The robot's arm bolts to this part, the front half of a reducer's turning carrier. Depths are from the output face.

- Link: eight M10 threads on a 55 mm circle, an 8 H7 dowel hole midway between two, a 26 H7 bore at least 10 mm deep.
- Lip seal on a 78 mm diameter, 1.5 to 7.5 mm deep.
- Crossed rollers, 6 mm, on an 85 mm circle at 13.5 mm. The fixed ring outside them has an 86.6 mm bore.
- Eight hollow carrier pins of 10.02 mm on a 66 mm circle leave the rear face, at 33.5 mm. An M5 screw through each reaches forward to 15.5 mm.
- Crankshaft: 37 mm bearing outer ring, back at 20 mm, 9 mm wide; seal 20 × 26 × 4 mm at 13.5 mm. A 40 mm washer and an orbiting roller cage turn behind 32 mm and need a 47 mm opening.
- 500 N m, rarely 800; 6.5 kN radial or 8.2 kN axial.
- 800 yearly.

I grind the inner race straight into the flange. A separate ring would need its own seat and would take radius from the pins. That makes the part 100Cr6: turned, drilled and tapped soft, then induction hardened only at the race and seal land, so the threads stay tough.

The race is a 90° groove in an 83.4 mm body, with a relief at its root for the grinding wheel. The body clears the fixed ring by 1.6 mm all round.

The M10 holes stand midway between the carrier pins. The dowel hole falls in line with a pin, so it is only 10 mm deep and ends just over 1 mm short of the M5 drill point behind it. Pin seats are 12 mm deep, with 7.5 mm of M5 thread below them.

In the middle, the 26 mm bore takes link and seal, with a small lip behind the seal. The bearing seat is 0.02 mm under 37 for a press fit, and a 48 mm recess clears the cage.

The model, in build123d:

```python
"""Output flange."""

import math
from build123d import *

EDGE, LEAD = 0.3, 0.5  # broken edge, lead-in chamfer
ROOT_R = 0.5  # inside corner between the seal land and the body
PRESS = 0.02
POINT_ANGLE = 140  # of the drills
PITCH = {4: 0.7, 5: 0.8, 6: 1, 10: 1.5}  # ISO metric coarse
OUTPUT_D, OUTPUT_BORE = 78, 26  # the bore is H7
FACE_GROOVE_ID, FACE_GROOVE_OD, FACE_GROOVE_DEPTH, FACE_GROOVE_R = 69, 75, 1, 0.5
OUTPUT_CIRCLE, OUTPUT_SCREW, OUTPUT_HOLES, OUTPUT_THREAD_L, OUTPUT_COUNTERSINK = 55, 10, 8, 15, 11.5
OUTPUT_DOWEL_D, OUTPUT_DOWEL_L = 8, 10  # H7, for an ISO 8734 dowel
CENTRE_SEAL_AT, CENTRE_LIP_D, CENTRE_LIP_L = 13.5, 23, 1  # the lip behind the seal leaves 2 free before the taper bearing's cage
RACE_AT, RACE_CIRCLE, RACE_GAP = 13.5, 85, 1.6
ROLLER_D = 6
RACE_PRELOAD = 0.006  # the fixed ring is split, and its joint face is ground until the track is this much under the rollers; checked by the turning torque
RACE_HALF = (ROLLER_D - RACE_PRELOAD) / math.sqrt(2)  # middle of the square track to a corner
RACE_FLANK = RACE_HALF - RACE_GAP / 2
RACE_RELIEF_W, RACE_RELIEF_D = 1.1, 76
RACE_SHOULDER_AT = 8.5
STAGE_AT = 33.5
CAGE_RIM = 0.7
CAMS_AT = STAGE_AT - CAGE_RIM
WASHER_W = 0.8
CAGE_ROOM_D = 48
CARRIER_PINS, CARRIER_CIRCLE, CARRIER_PIN_D = 8, 66, 10
FRONT_SEAT_L = 12
CARRIER_SCREW = 5
CARRIER_THREAD_L = 7.5
SHAFT_BEARING = (20, 37, 12, 9)  # taper roller 32904
BEARING_SHOULDER_D = 33
SHAFT_BEARING_SEAT = SHAFT_BEARING[1] - PRESS  # tolerance class N6
JOURNAL_D = SHAFT_BEARING[0]
CENTRE_SEAL = (JOURNAL_D, OUTPUT_BORE, 4)
FRONT_BEARING_AT = CAMS_AT - WASHER_W - SHAFT_BEARING[2]
OUTPUT_OUTSIDE = [(OUTPUT_D, 0, LEAD), (OUTPUT_D, RACE_SHOULDER_AT, -ROOT_R), (RACE_CIRCLE - RACE_GAP, RACE_SHOULDER_AT, EDGE), (RACE_CIRCLE - RACE_GAP, STAGE_AT, LEAD)]
OUTPUT_RACE = [(RACE_CIRCLE - RACE_GAP, RACE_AT - RACE_FLANK), (RACE_CIRCLE - 2 * RACE_HALF, RACE_AT), (RACE_CIRCLE - RACE_GAP, RACE_AT + RACE_FLANK)]
CENTRE_LIP_AT = CENTRE_SEAL_AT + CENTRE_SEAL[2]
OUTPUT_INSIDE = [
    (OUTPUT_BORE, 0, EDGE), (OUTPUT_BORE, CENTRE_LIP_AT), (CENTRE_LIP_D, CENTRE_LIP_AT), (CENTRE_LIP_D, CENTRE_LIP_AT + CENTRE_LIP_L),
    (BEARING_SHOULDER_D, CENTRE_LIP_AT + CENTRE_LIP_L), (BEARING_SHOULDER_D, FRONT_BEARING_AT), (SHAFT_BEARING_SEAT, FRONT_BEARING_AT),
    (SHAFT_BEARING_SEAT, CAMS_AT - WASHER_W - LEAD, LEAD), (CAGE_ROOM_D, CAMS_AT - WASHER_W - LEAD), (CAGE_ROOM_D, STAGE_AT, EDGE)]
FACE_GROOVE = [(FACE_GROOVE_OD, 0), (FACE_GROOVE_OD, FACE_GROOVE_DEPTH, -FACE_GROOVE_R)], [(FACE_GROOVE_ID, 0), (FACE_GROOVE_ID, FACE_GROOVE_DEPTH, -FACE_GROOVE_R)]


def outline(outside, inside):
    """The closed half section between two walls, as (radius, z), with its chamfers."""
    corners = [*outside, *(c for c in reversed(inside) if c not in outside)]
    places, points = [Vector(c[0] / 2, c[1]) for c in corners], []
    for k, (corner, place) in enumerate(zip(corners, places)):
        size = corner[2] if len(corner) > 2 else 0
        neighbours = places[k - 1], places[(k + 1) % len(places)]
        points += [place + (n - place).normalized() * size for n in neighbours] if size > 0 else [place]
    return [(p.X, p.Y) for p in points]


def half_section(outside, inside=None):
    inside = inside or [(0, outside[0][1]), (0, outside[-1][1])]
    with BuildSketch(Plane.XZ) as sketch:
        with BuildLine():
            Polyline(*outline(outside, inside), close=True)
        make_face()
        for d, z, size in (c for c in (*outside, *inside) if len(c) > 2 and c[2] < 0):
            fillet(sketch.vertices().sort_by_distance((d / 2, z, 0))[0], -size)
    return sketch.sketch


def groove_section(d, start, width, depth=4):
    return half_section([(d + 2 * depth, start), (d + 2 * depth, start + width)], [(d, start), (d, start + width)])


def point_length(d):
    return d / 2 / math.tan(math.radians(POINT_ANGLE / 2))


def drilled_depth(size, thread_length):
    return thread_length + 2.5 * PITCH[size]


def mouth(size):
    return size + PITCH[size] * 2 / 3


def tapped_hole(size, length, countersink=None):
    """A countersunk blind thread, down from z = 0."""
    core, depth, countersink = size - PITCH[size], drilled_depth(size, length), countersink or mouth(size)
    corners = [(0, -depth - point_length(core)), (core, -depth), (core, -length), (size, -length), (size, (size - countersink) / 2), (countersink, 0)]
    with BuildPart() as hole:
        revolve(half_section(corners, [(0, 0)]), Axis.Z)
    return hole.part


def seat_hole(d, depth, chamfer_size=EDGE):
    """A flat-bottomed hole with a lead-in, down from z = 0."""
    with BuildPart() as hole:
        revolve(half_section([(d, -depth), (d, -chamfer_size), (d + 2 * chamfer_size, 0)]), Axis.Z)
    return hole.part


def top(z):
    return Plane.XY.offset(z)


def polar(circle, angles):
    return [(circle / 2 * math.cos(math.radians(a)), circle / 2 * math.sin(math.radians(a))) for a in angles]


def spaced(count, start=0):
    return [start + k * 360 / count for k in range(count)]


def on_underside(z, points):
    return [Location((x, y, z), (180, 0, 0)) for x, y in points]


OUTPUT_POINTS = polar(OUTPUT_CIRCLE, spaced(OUTPUT_HOLES, 180 / OUTPUT_HOLES))
OUTPUT_DOWEL_POINTS = polar(OUTPUT_CIRCLE, [0])
CARRIER_POINTS = polar(CARRIER_CIRCLE, spaced(CARRIER_PINS))

with BuildPart() as flange:
    revolve(half_section(OUTPUT_OUTSIDE, OUTPUT_INSIDE), Axis.Z)
    revolve(half_section(OUTPUT_RACE[::2], OUTPUT_RACE), Axis.Z, mode=Mode.SUBTRACT)  # inner race
    revolve(groove_section(RACE_RELIEF_D, RACE_AT - RACE_RELIEF_W / 2, RACE_RELIEF_W), Axis.Z, mode=Mode.SUBTRACT)
    revolve(half_section(*FACE_GROOVE), Axis.Z, mode=Mode.SUBTRACT)
    rims = flange.edges().filter_by(GeomType.CIRCLE).group_by(Axis.Z)[0]
    chamfer([rim for rim in rims if round(2 * rim.radius) in (FACE_GROOVE_ID, FACE_GROOVE_OD)], EDGE)
    with Locations(*on_underside(0, OUTPUT_POINTS)):
        add(tapped_hole(OUTPUT_SCREW, OUTPUT_THREAD_L, OUTPUT_COUNTERSINK), mode=Mode.SUBTRACT)
    with Locations(*on_underside(0, OUTPUT_DOWEL_POINTS)):
        add(seat_hole(OUTPUT_DOWEL_D, OUTPUT_DOWEL_L), mode=Mode.SUBTRACT)
    with Locations(top(STAGE_AT)), Locations(*CARRIER_POINTS):
        add(seat_hole(CARRIER_PIN_D, FRONT_SEAT_L), mode=Mode.SUBTRACT)
    with Locations(top(STAGE_AT - FRONT_SEAT_L)), Locations(*CARRIER_POINTS):
        add(tapped_hole(CARRIER_SCREW, CARRIER_THREAD_L), mode=Mode.SUBTRACT)

result = flange.part
```
